Two upright posts at the nose of a moving cockpit carry three monitors. I need a cross member low down between them, to keep them from racking sideways.

The posts are 40 × 40 × 3 mm steel tube, with inner faces 444 mm apart. The member's centre line sits 65 mm above the bend at the posts' feet and in the posts' own plane. About 35 kg of screens and frames has its centre 403 mm above it. Shaken sideways at 2.3 g, that gives 790 N, or roughly 160 N m at each end of the member. Cables pass in front of the posts and must not be crowded, so don't stand proud of them. The frame is welded and painted as one. One per cockpit, 30 a year.

Bending at the two joints is the whole job, so the part needs a stiff section and a full weld at each end. Tube of 40 × 40 × 3 mm, the same as the posts, gives both: its faces lie flush with theirs, and the weld can run all round.

Its section modulus is about 4,800 mm³, so 160 N m makes 34 MPa. Thinner tube would carry the load too, but at 30 pieces a year another size in the rack would save nothing.

It is sawn square to 444 mm and has no holes. With flush faces it takes no room from the cables. S235 is ample at this stress and welds to the posts without special care.

The model, in FreeCAD:

```python
"""Tie."""

import FreeCAD as App
import Part
from FreeCAD import Vector

TUBE_CORNER = 2  # inside radius of hollow sections
TUBE, TUBE_WALL, RAIL_Y = 40, 3, 242
BETWEEN = 2 * RAIL_Y - TUBE


def rounded_bar(w, h, radius, length):
    """A solid bar along x, w wide and h high, with its long edges rounded."""
    bar = Part.makeBox(length, w, h, Vector(0, -w / 2, -h / 2))
    long_edges = [e for e in bar.Edges if abs(e.CenterOfMass.x - length / 2) < 0.001]
    return bar.makeFillet(radius, long_edges)


def tube(w, h, t, length):
    """A hollow section along x, w wide and h high."""
    outside = rounded_bar(w, h, t + TUBE_CORNER, length)
    inside = rounded_bar(w - 2 * t, h - 2 * t, TUBE_CORNER, length)
    return outside.cut(inside)


def make_tie():
    return tube(TUBE, TUBE, TUBE_WALL, BETWEEN)


result = make_tie()
Part.show(result)
```
